This cover closes the middle of a palm-sized indoor drone. Datum: aircraft centre at floor level; y toward the tail, z up, in mm.

- Drops between four rotor rings of radius 17.4, axes at (±22.75, ±22.75), tops at z 21.6.
- Rests on frame ribs at x ±18 (z 18.5) and y ±18 (z 20.5), and walls near (±10, ±11) (z 20.5).
- Reaches down past the ends of the frame's side bridges: x ±20.75, tops at z 16.3.
- Encloses a circuit board: top at z 21.8, edges 19.1 from the rotor axes, ends at x ±20.5, y -29.8 and 27.3.
- Frame and board have clearance holes for 1.4 mm screws at (0, ±18), reached from below; a head bears at z 20.
- Carries a bonded polycarbonate bubble at (0, -2.7), its base at z 29.5: 13.76 across, rim 1 wide, with a tab 3 wide reaching 1.5 down at the tail side. A wire rises into it.
- Takes a palm's 25 N at (0, 10).
- 200,000 a year, white.

The bubble must be bonded and the screws need a firm thread, so I choose ABS, injection moulded with 1 mm walls. The sides follow the rings at a radius of 17.6 mm, which leaves about 0.2 mm, and lean 1 degree for release.

The rim steps from z 18.5 up to 20.5 in the middle, so ribs and walls share the palm's load. The shoulders' ends reach lower, past the side bridges. They start at x 20.9, so that their rear corners clear these by 0.26 mm; from 20.7 it would be only 0.06 mm, less than moulded parts vary. A raised spine, one arc of 70 mm radius, gives the height for the bubble's seat.

Two 2.9 mm bosses stand on the board at the screw holes and clamp it. A 6 mm screw reaches 4.2 mm into their 1.1 mm pilots. The pilots run up to the roof, so no thick plug of plastic sinks the skin.

The bubble's recess has a 7 mm radius, 0.12 mm clear of the rim. A window of 5.7 mm radius leaves a ledge of at least 1.3 mm, with a 3.24 mm notch for the tab.

CAD program (CadQuery, mm):

```python
"""Canopy."""

import math
import cadquery as cq

DRAFT = 0.7  # degrees, on the screw bosses
LEAN = math.tan(math.radians(DRAFT))
SHUT_OFF = 3  # degrees, wherever steel slides onto steel as a mould closes
SPAN = 80
LIP_R = 17.25
ARM = SPAN / 2 - LIP_R  # each rotor's distance from both centre lines
RIB_T = 1
SEAT_Z, SEAT_X = 20.5, 13  # the canopy's rim steps up behind the rings, and sits on the frame's ribs and walls
POST_AT = 18  # the 25.5 mm square of whoop boards, turned 45 degrees
SCREW_D = 1.4
PILOT_D = 1.1
LEAD_IN = 0.3
CANOPY_SCREWS = [(0, -POST_AT), (0, POST_AT)]  # from below, through post and board into the canopy
WALL = 1
SIDE_DRAFT = 1
RIM_Z = 18.5
SCALLOP_R = 17.6  # its sides follow the rings
NOSE_Y, NOSE_BULGE, NOSE_TAPER, NOSE_R = -32, 0.5, 6, 1.2
TAIL_Y, TAIL_TAPER, TAIL_R = 30.6, 4.5, 4.5
WING_X, WING_SWEEP, WING_R = 22.5, 28, 0.7
SKIRT_X, SKIRT_Z, SKIRT_SLOPE = 20.9, 16.9, 13.5  # the shoulders' ends reach further down, and more so aft, clear of the side bridges
EDGE_R, INSIDE_R = 0.45, 0.25
SPINE_R, SPINE_Y, SPINE_TOP = 70, 2, 32.5  # the spine is one arc from nose to tail
ROOF = [
    (-34, 2.5, 0.1, 6.5, 20.1, 19.4, 18.8),
    (-27.5, 2.8, 0.2, 6.5, 23.4, 22.7, 21.9),
    (-20.3, 3.2, 0.25, 6.4, 26.2, 25.7, 24.4),
    (-18.7, 4.7, 0.5, 5.9, 27.0, 26.1, 24.6),
    (-15, 5.2, 0.65, 6.4, 27.4, 26.5, 24.8),
    (-11.5, 5.8, 0.85, 7.1, 27.7, 26.6, 24.9),
    (-8.4, 6.5, 1.1, 7.8, 27.8, 26.6, 25.0),
    (-5.8, 7.7, 1.7, 8.7, 27.8, 26.6, 25.1),
    (-2.7, 8.2, 2.0, 9.2, 27.8, 26.6, 25.2),
    (0.4, 7.6, 1.6, 8.6, 28.0, 26.6, 25.4),
    (3.4, 6.1, 0.7, 7.3, 28.2, 26.6, 25.6),
    (7, 5.5, 0.7, 6.7, 28.2, 26.5, 25.7),
    (12, 5.3, 1.0, 6.3, 28.0, 26.5, 25.7),
    (19, 4.9, 1.0, 5.8, 27.5, 26.3, 25.5),
    (25, 4.9, 0.6, 5.8, 26.4, 25.3, 24.5),
    (32, 5.6, 0.3, 6.6, 23.8, 22.7, 21.9),
]
BOSS_D = 2.9
DOME_Y = -2.7
DOME_R = 7
DOME_SEAT_Z, DOME_SEAT_T, DOME_PLAY = 29.5, 1, 0.12
WINDOW_R, WINDOW_FRONT = 5.7, -6.8
KEY_W = 3
BOARD_Z, BOARD_T = 21, 0.8
BOARD_TOP = BOARD_Z + BOARD_T


def on_ring(sx, sy, radius, angle):
    """A point round the rotor at (sx, sy), seen from above."""
    a = math.radians(angle)
    return cq.Vector(sx * ARM + radius * math.cos(a), sy * ARM + radius * math.sin(a))


def roof_row(y):
    """ROOF read at y, on curves that pass through its rows and never overshoot them."""
    rates = [[(v - u) / (b[0] - a[0]) for u, v in zip(a, b)] for a, b in zip(ROOF, ROOF[1:])]
    slopes = [rates[0], *([2 * p * q / (p + q) if p * q > 0 else 0 for p, q in zip(a, b)] for a, b in zip(rates, rates[1:])), rates[-1]]
    k = min(sum(row[0] <= y for row in ROOF), len(ROOF) - 1) - 1
    h = ROOF[k + 1][0] - ROOF[k][0]
    t = (y - ROOF[k][0]) / h
    return [(1 + 2 * t) * (1 - t) ** 2 * a + t * (1 - t) ** 2 * h * p + t * t * (3 - 2 * t) * b + t * t * (t - 1) * h * q
            for a, b, p, q in zip(ROOF[k], ROOF[k + 1], slopes[k], slopes[k + 1])]


def pole_curve(poles):
    """The uniform cubic B-spline on these poles, from the first to the last."""
    (a, b, c), *middle, (d, e, f) = zip(poles[1:], poles[2:], poles[3:-1])
    points = [poles[0], a * (1 / 4) + b * (7 / 12) + c * (1 / 6)]
    points += [(p + q * 4 + r) * (1 / 6) for p, q, r in middle]
    points += [d * (1 / 6) + e * (7 / 12) + f * (1 / 4), poles[-1]]
    tangents = [(poles[1] - poles[0]) * 3, (poles[-1] - poles[-2]) * 3]
    return cq.Edge.makeSpline(points, tangents=tangents, parameters=[float(k) for k in range(len(points))], scale=False)


def roof_section(y, inset):
    """The canopy's top across y: crown, flank, hollow blend, shoulder and rolled tip, that far under the skin."""
    _, crown, drop, foot, foot_z, shoulder_z, tip_z = roof_row(y)
    level = math.sqrt(SPINE_R ** 2 - (y - SPINE_Y) ** 2)
    top, sink = SPINE_TOP - SPINE_R + level, inset * SPINE_R / level
    edge, root = cq.Vector(crown - 0.8 * inset, 0, top - drop), cq.Vector(foot - 0.8 * inset, 0, foot_z)
    blend = cq.Vector(foot + 2.4 - 0.3 * inset, 0, shoulder_z + 0.35 * (foot_z - shoulder_z))
    half = [cq.Vector(edge.x * f, 0, top - drop * f * f) for f in (0.35, 0.62, 0.8, 0.9)]
    half += [edge, *(edge + (root - edge) * f for f in (0.24, 0.48, 0.76)), root, root + (blend - root) * 0.3, blend,
             cq.Vector(14.5, 0, shoulder_z), cq.Vector(17.5, 0, (shoulder_z + tip_z) / 2 + 0.2), cq.Vector(WING_X - 2.8 - inset / 3, 0, tip_z + 0.4),
             cq.Vector(WING_X - 1 - inset * 0.6, 0, tip_z + 0.1), cq.Vector(WING_X + 0.1 - inset, 0, tip_z - 1.7), cq.Vector(WING_X + 0.6 - inset, 0, tip_z - 4)]
    poles = [cq.Vector(-p.x, y, p.z - sink) for p in half[::-1]] + [cq.Vector(0, y, top - sink)] + [cq.Vector(p.x, y, p.z - sink) for p in half]
    corners = [poles[-1], cq.Vector(WING_X + 2, y, 10), cq.Vector(-WING_X - 2, y, 10), poles[0]]
    return cq.Wire.assembleEdges([pole_curve(poles), *(cq.Edge.makeLine(a, b) for a, b in zip(corners, corners[1:]))])


def canopy_plan(inset):
    """The canopy from above, at the height of its rim: nose, swept shoulders and tail between the four rings."""
    r = SCALLOP_R + inset
    nose, tail, wing = NOSE_Y + inset, TAIL_Y - inset, WING_X - 1.2 * inset  # the shoulders' ends fill last, and are thicker
    tilt = lambda angle: math.tan(math.radians(angle))
    cheek, sweep = on_ring(1, -1, r, 180 - NOSE_TAPER), on_ring(1, -1, r, 90 + WING_SWEEP)
    front_mid = on_ring(1, -1, r, (270 - NOSE_TAPER + WING_SWEEP) / 2)
    hip = on_ring(1, 1, r, 180 + TAIL_TAPER)
    rear_mid = on_ring(1, 1, r, (450 + TAIL_TAPER - math.degrees(math.asin((ARM - wing) / r))) / 2)
    nose_corner = cq.Vector(cheek.x - (cheek.y - nose) * tilt(NOSE_TAPER), nose)
    wing_front = cq.Vector(wing, sweep.y + (wing - sweep.x) * tilt(WING_SWEEP))
    wing_rear = cq.Vector(wing, ARM - math.sqrt(r * r - (ARM - wing) ** 2))
    tail_corner = cq.Vector(hip.x - (tail - hip.y) * tilt(TAIL_TAPER), tail)
    flip = lambda p: cq.Vector(-p.x, p.y)
    outline = (
        cq.Workplane("XY")
        .polyline([nose_corner, cheek])
        .threePointArc(front_mid, sweep)
        .polyline([wing_front, wing_rear], includeCurrent=True)
        .threePointArc(rear_mid, hip)
        .polyline([tail_corner, flip(tail_corner), flip(hip)], includeCurrent=True)
        .threePointArc(flip(rear_mid), flip(wing_rear))
        .polyline([flip(wing_front), flip(sweep)], includeCurrent=True)
        .threePointArc(flip(front_mid), flip(cheek))
        .lineTo(-nose_corner.x, nose_corner.y)
        .threePointArc((0, nose - NOSE_BULGE), nose_corner)
        .wire()
        .val()
    )
    plan = cq.Face.makeFromWires(outline)
    for corners, radius in (([nose_corner], NOSE_R), ([wing_front, wing_rear], WING_R), ([tail_corner], TAIL_R)):
        vertices = [v for v in plan.Vertices() for p in corners if math.hypot(abs(v.X) - p.x, v.Y - p.y) < 0.01]
        plan = plan.fillet2D(max(radius - inset, 0.4), vertices)
    return plan.outerWire()


def canopy_body(inset):
    """All that lies that far inside the canopy's skin, running on below the rim."""
    lean, low, high = math.tan(math.radians(SIDE_DRAFT)), 14, 35
    stations = 67
    top = cq.Solid.makeLoft([roof_section(ROOF[0][0] + (ROOF[-1][0] - ROOF[0][0]) * k / (stations - 1), inset) for k in range(stations)])
    sides = cq.Solid.makeLoft([canopy_plan(inset + (z - RIM_Z) * lean).translate(cq.Vector(0, 0, z)) for z in (low, high)], True)
    body = cq.Workplane(obj=top).intersect(cq.Workplane(obj=sides))
    roof = max(body.faces().vals(), key=lambda f: f.BoundingBox().zmax)
    return body.newObject(roof.Edges()).fillet(INSIDE_R if inset else EDGE_R)


def under_rim():
    """All that lies below the canopy's rim."""
    under = cq.Workplane(origin=(0, 0, RIM_Z - 30)).box(100, 120, 30, centered=(True, True, False))
    seat = cq.Workplane(origin=(0, 0, SEAT_Z)).rect(2 * SEAT_X, 2 * (POST_AT + RIB_T)).extrude(RIM_Z - SEAT_Z, taper=-30)
    above_skirt = (
        cq.Workplane(origin=(0, 0, SKIRT_Z))
        .transformed(rotate=(-SKIRT_SLOPE, 0, 0))
        .rect(100, 100)
        .extrude(20)
    )
    skirts = (
        cq.Workplane(origin=(0, 0, RIM_Z))
        .rarray(2 * (SKIRT_X + 3), 1, 2, 1)
        .rect(6, 20)
        .extrude(-5, taper=SHUT_OFF)
        .intersect(above_skirt)
    )
    return under.union(seat).cut(skirts)


def canopy_skin():
    recess = cq.Workplane(origin=(0, DOME_Y, DOME_SEAT_Z)).circle(DOME_R).extrude(5, taper=-SIDE_DRAFT)  # recess for the dome
    return canopy_body(0).cut(recess)


def canopy_room():
    """The hollow under the canopy, round the dome's seat and the two screw bosses."""
    dome_seat = cq.Solid.makeCone(DOME_R + WALL, DOME_R + WALL + 0.1, 5, cq.Vector(0, DOME_Y, DOME_SEAT_Z - DOME_SEAT_T))
    room = canopy_body(WALL).cut(cq.Workplane(obj=dome_seat))
    boss = (  # bosses, cored up to the wall
        cq.Workplane(obj=cq.Solid.makeCone(BOSS_D / 2, BOSS_D / 2 + 10 * LEAN, 10))
        .cut(cq.Workplane(obj=cq.Solid.makeCone(PILOT_D / 2, PILOT_D / 2 - 0.1, 10)))
        .cut(cq.Workplane(obj=cq.Solid.makeCone(SCREW_D / 2 + 0.1, PILOT_D / 2 - 0.05, LEAD_IN)))
    )
    for x, y in CANOPY_SCREWS:
        room = room.cut(boss.translate((x, y, BOARD_TOP)))
    ceiling = max(room.faces().vals(), key=lambda f: len(f.innerWires()))
    roots = sorted(ceiling.innerWires(), key=lambda w: w.Length())[:len(CANOPY_SCREWS)]
    return room.newObject([e for w in roots for e in w.Edges()]).fillet(INSIDE_R)  # the bosses' roots


def canopy_window():
    """The opening in the dome's seat, with the notch for its key."""
    z = DOME_SEAT_Z - DOME_SEAT_T
    dome = cq.Workplane(origin=(0, DOME_Y, z)).circle(DOME_R).extrude(DOME_SEAT_T)
    key = (
        cq.Workplane(origin=(0, DOME_Y, z))
        .box(KEY_W + 2 * DOME_PLAY, DOME_R + 1, DOME_SEAT_T, centered=(True, False, False))
        .intersect(dome)
    )
    behind_front = cq.Workplane(origin=(0, WINDOW_FRONT, z)).box(20, 20, DOME_SEAT_T, centered=(True, False, False))
    return (
        cq.Workplane(origin=(0, DOME_Y, z))
        .circle(WINDOW_R)
        .extrude(DOME_SEAT_T)
        .union(key)
        .intersect(behind_front)
    )


canopy = canopy_skin().cut(under_rim()).cut(canopy_room()).cut(canopy_window())

result = canopy
```
